A robot's airless rubber wheel is kept from folding sideways by small hinged links on its inboard side. This pin joins the last link to the rim. There are six in a wheel and 24 in a robot, so 480 a year.

From the rim's outer face inward: the rubber is 45 mm thick at this spot, with an 8.5 mm hole. Next comes an aluminium link, 8 mm thick, with a 7 mm hole that is countersunk at 90 degrees to 9 mm on its far face. On the outer face an M5 × 12 screw with a captive 15 mm washer, 1 mm thick, keeps the rim on.

The pin is fast in the link and swings with it whenever the rim dents, so it must turn freely in the rubber. A skid turn can put 180 N along it. It lives centimetres from wet, salted ground and must not shake loose.

Salt and water settle the material: stainless 304, turned from drawn 8 mm bar, so that the long bearing length needs no cutting. That leaves 0.25 mm all round in the rubber's hole.

The 8 mm body is 45 mm long, exactly the rim's thickness. The outer screw therefore clamps its washer on steel and not on rubber, and the pin stays free to turn. The thread is 14 mm deep for the 11 mm that enters.

A nut at the link could shake loose, so the inner end is riveted. The tail is 7.03 mm, a light press in the 7 mm hole, and a conical punch flares it into the countersink. It has to be hollow to flare, so a 4.2 mm bore runs through, which is also the drill size for the M5 thread. The tail keeps about 25 mm² of metal, so 180 N is only 7 MPa.

The part in CadQuery (millimetres):

```python
"""Rim pin."""

import cadquery as cq

WHEEL_W = 40
TYRE_BOSS = 2.5  # core and bolt bosses stand proud, and keep the links off the spokes
KNEE_T = 8
CORE_W = WHEEL_W + 2 * TYRE_BOSS
RIM_PIN_D = 8
RIM_THREAD_L = 14
RIM_TAIL = (7, 4.2)
TAIL_PRESS, FLARE, PUNCH_DEPTH = 0.03, 1, 1.25


def turned(profile):
    """Revolves a list of diameters and heights about z."""
    points = [(d / 2, z) for d, z in profile]
    return cq.Workplane("XZ").polyline(points).close().revolve(360, (0, 0, 0), (0, 1, 0))


RIM_PIN_PROFILE = [(RIM_PIN_D - 0.6, 0), (RIM_PIN_D, 0.3), (RIM_PIN_D, CORE_W)]


def rivet_tail(shoulder, d, bore, flared):
    """A hollow pin's end, which is pressed through its plate and then flared into the countersink by a conical punch."""
    end, d = shoulder + KNEE_T, d + TAIL_PRESS
    if flared:
        return [(d, shoulder), (d, end - FLARE), (d + 2 * FLARE, end), (bore + 2 * PUNCH_DEPTH, end), (bore, end - PUNCH_DEPTH)]
    return [(d, shoulder), (d, end - 0.2), (d - 0.4, end), (bore, end)]


flared = True  # as riveted in the link; False gives the pin as it is turned, with a straight tail to press into the 7 mm hole

pin = turned([(RIM_TAIL[1], 0), *RIM_PIN_PROFILE, *rivet_tail(CORE_W, *RIM_TAIL, flared)])
pin = pin.cut(cq.Workplane("XY").circle(5 / 2).extrude(RIM_THREAD_L))

result = pin
```
